- One of three planets in a 3 : 1 stage between a servo motor and a belt pulley.
- Meshes with a sun of 36 teeth and a fixed ring of 72, both module 0.8, 20° pressure angle, spur. Its axis runs 21.6 mm from the sun's.
- Turns on a drawn-cup needle bearing, 9 mm outside and 9 mm wide, which must be held tight.
- Space along the axis: 10 mm between the planet carrier's face and the head of the pin. The sun's teeth begin 1 mm from that face and reach 1 mm past the underside of the pin's head.
- The sun takes 12 N m at peak, both ways, and the motor reaches 3750 rpm.
- Packed in grease for life.
- Low backlash, as the axis has to position.
- 1800 a year, three in each product.

Ring and sun leave (72 − 36) / 2 = 18 teeth. Shared evenly, each mesh carries 12 / (3 × 0.0144) = 278 N, and every tooth is bent both ways, since sun and ring load opposite flanks. That asks for a hard skin on a tough core: 16MnCr5, hobbed and then case-hardened.

Width is what the space gives, 9.6 mm, with 0.2 mm free at each face. The sun covers 8.8 mm of that, where the root bending comes to roughly 130 MPa.

A thin cup takes its roundness from its seat, so the bore is ground after hardening, to 8.985 mm for a light press. Between it and the tooth roots 1.7 mm of rim is left, about two modules. The teeth are thinned by only 0.03 mm for backlash. There is no hub: the flat faces run against the carrier and the pin's head.

The part in build123d (millimetres):

```python
"""Planet gear."""

import math
from collections import namedtuple
from build123d import *

Z = Vector(0, 0, 1)
Holes = namedtuple("Holes", "kind d depth way at")
PITCH = {3: 0.5, 4: 0.7, 5: 0.8, 6: 1, 8: 1, 24: 1}  # M8 and M24 are fine threads
POINT, LEAD_IN, RUN_OUT = 140, 0.5, 1.75  # drill point; chamfer of seats and spigots; pitches of drilled hole under a tap
MODULE = 0.8
GEAR_ANGLE = 20
BACKLASH = 0.03
PLANET_TEETH = 18
NEEDLES = (5, 9, 9)
NEEDLE_PRESS = 0.015
PLANET_W = 9.6


def point_length(d):
    return d / 2 / math.tan(math.radians(POINT / 2))


def drilled(h):
    """Diameter and depth of the hole that is drilled for h."""
    if h.kind == "tap":
        return h.d - PITCH[h.d], h.depth + RUN_OUT * PITCH[h.d]
    return h.d, h.depth


def half_section(profile):
    with BuildSketch(Plane.XZ) as sketch:
        Polygon(*profile, align=None)
    return sketch.sketch


def turned(profile):
    """A solid of revolution about z, from (radius, z) corners."""
    with BuildPart() as part:
        revolve(half_section(profile), Axis.Z)
    return part.part


def cut(*sets):
    """Cuts sets of holes into the part that is being built."""
    for h in sets:
        r, (core, deep) = h.d / 2, drilled(h)
        side = {"sink": [(r, 0), (r - h.depth, h.depth)], "bore": [(r + LEAD_IN, 0), (r, LEAD_IN), (r, h.depth)]}.get(h.kind, [(r, 0), (r, h.depth)])
        if h.kind == "tap":
            side += [(core / 2, h.depth), (core / 2, deep)]
        pointed = h.kind in ("tap", "blind", "ream") and core < 20
        tool = turned([(0, 0), *side, (0, deep + pointed * point_length(core))])
        with Locations(*[Plane(p, z_dir=h.way).location for p in h.at]):
            add(tool, mode=Mode.SUBTRACT)


def along_z(sketch, z0, z1, mode=Mode.ADD):
    extrude(Plane.XY.offset(z0) * sketch, z1 - z0, dir=Z, mode=mode)


def polar(r, a):
    return r * math.cos(a), r * math.sin(a)


def involute(base, r):
    return math.tan(a := math.acos(min(base / r, 1))) - a


def toothed(teeth, base, tips, roots, half):
    """A toothed outline with a gap on +x. Its flanks are involutes, and radial inside the base circle, where half a gap takes the angle half."""
    foot, step = max(base, roots), 2 * math.pi / teeth
    flank = [(r, half + involute(base, r)) for r in (tips, (tips + 2 * foot) / 3, foot)]
    with BuildSketch() as sketch:
        with BuildLine():
            for a in (k * step for k in range(teeth)):
                down, up = [polar(r, a - h) for r, h in flank], [polar(r, a + h) for r, h in reversed(flank)]
                floor = [polar(roots, a + s * flank[-1][1]) for s in (-1, 0, 1)]
                ThreePointArc(*down)
                ThreePointArc(*floor)
                ThreePointArc(*up)
                ThreePointArc(up[-1], polar(tips, a + step / 2), polar(tips, a + step - flank[0][1]))
                if base > roots:
                    Line(down[-1], floor[0])
                    Line(floor[-1], up[0])
        make_face()
    return sketch.sketch


def gear_teeth(teeth, thinned=BACKLASH, roots=None, addendum=1):
    pitch = MODULE * teeth / 2
    base = pitch * math.cos(math.radians(GEAR_ANGLE))
    return toothed(teeth, base, pitch + addendum * MODULE, roots or pitch - 1.25 * MODULE, (math.pi * MODULE / 2 + thinned) / 2 / pitch - involute(base, pitch))


with BuildPart() as part:
    along_z(gear_teeth(PLANET_TEETH), 0, PLANET_W)
    cut(Holes("bore", NEEDLES[1] - NEEDLE_PRESS, PLANET_W, -Z, [(0, 0, PLANET_W)]))

result = part.part
```
